- The pump under a spraying drone's tank is the first thing to meet stubble or a stone. This part guards its motor end.
- Datum: centre of the four fixing points, on their common face; x across, y forward, z up.
- Fixings: M4 threads in the plastic tank at (±44, ±22), facing down. Their spacing strays by 1 %, and grows in the heat.
- The pump's motor is 50 mm in diameter, its axis 34 mm below the datum and its rear end at y = -41. From y = 36 forward its case is 56 mm wide and reaches 72 mm down.
- The pump's foot, 102 mm wide, begins at y = 43.
- The pump is already in place when the guard goes on.
- Lowest point no more than 90 mm below the datum.
- The motor needs air, and mud must wash out.
- Outdoors, wet. 1,000 a year.

A guard that takes knocks should dent before it cracks, so I use 5052-H32 sheet, which bends well. At 1,000 a year laser and brake need no die.

One 1.5 mm strip is folded four times into a box, 114 mm wide, 80 mm high and 82 mm long, open at both ends. The floor clears the pump's case by 6.5 mm. With its ends open, the cage slides on from behind, round the motor. The top edges turn in as 20 mm lips, 74 mm apart.

The lips carry the screws. Their slots are 5 x 8 mm, long across the machine, where 1 % of the 88 mm pitch is 0.9 mm.

Three windows in the floor, 98 x 14 mm, let mud out. The outer two lie straight below the screws, so a key reaches up through them. Two windows in each side, 60 x 28 mm, let air in. Inside bends are 2 mm.

The cage reaches further back from its screws than forward: from y = 38 to y = -44, which is 3 mm past the motor's end. A cage of 76 mm, centred on the screws, would end at y = -38 and leave the last 3 mm of the motor bare.

The part in CadQuery (millimetres):

```python
"""Pump cage. Guards the pump's motor; z = 0 is the top of its lips."""

import cadquery as cq

FLOAT_W = 5
FLOAT_L = 8
CAGE_W, CAGE_H, CAGE_L, CAGE_Y, CAGE_T = 114, 80, 82, -102, 1.5
CAGE_BACK = 3  # from the middle of the screws back to the cage's own, so that it covers the motor's end
CAGE_HOLES = [(x, CAGE_Y + y) for x in (-44, 44) for y in (-22, 22)]
CAGE_LIP, CAGE_BEND = 20, 2
CAGE_FLOOR_WINDOWS = [(y, 98, 14) for y in (-22, 0, 22)]  # middle, across, along
CAGE_SIDE_WINDOWS = [(z, 28, 60) for z in (-23, -57)]  # middle, high, along

half = CAGE_W / 2
middle = (0, -CAGE_BACK, -CAGE_H / 2)
cage = (
    cq.Workplane("XY", origin=middle)
    .box(CAGE_W, CAGE_L, CAGE_H)
    .edges("|Y")
    .fillet(CAGE_BEND + CAGE_T)
)
inside = (
    cq.Workplane("XY", origin=middle)
    .box(CAGE_W - 2 * CAGE_T, CAGE_L, CAGE_H - 2 * CAGE_T)
    .edges("|Y")
    .fillet(CAGE_BEND)
)
opening = cq.Workplane("XY", origin=(0, -CAGE_BACK, 0)).box(CAGE_W - 2 * CAGE_LIP, CAGE_L, 10)
cage = cage.cut(inside).cut(opening)

for y, across, along in CAGE_FLOOR_WINDOWS:
    window = (
        cq.Workplane("XY", origin=(0, y, -CAGE_H))
        .rect(across, along)
        .extrude(CAGE_T)
        .edges("|Z")
        .fillet(3)
    )
    cage = cage.cut(window)

for z, high, along in CAGE_SIDE_WINDOWS:
    window = (
        cq.Workplane("YZ", origin=(0, 0, z))
        .rect(along, high)
        .extrude(half, both=True)
        .edges("|X")
        .fillet(3)
    )
    cage = cage.cut(window)

slots = (
    cq.Workplane("XY")
    .pushPoints([(x, y - CAGE_Y) for x, y in CAGE_HOLES])
    .slot2D(FLOAT_L, FLOAT_W)
    .extrude(-CAGE_T)
)
cage = cage.cut(slots)

result = cage
```
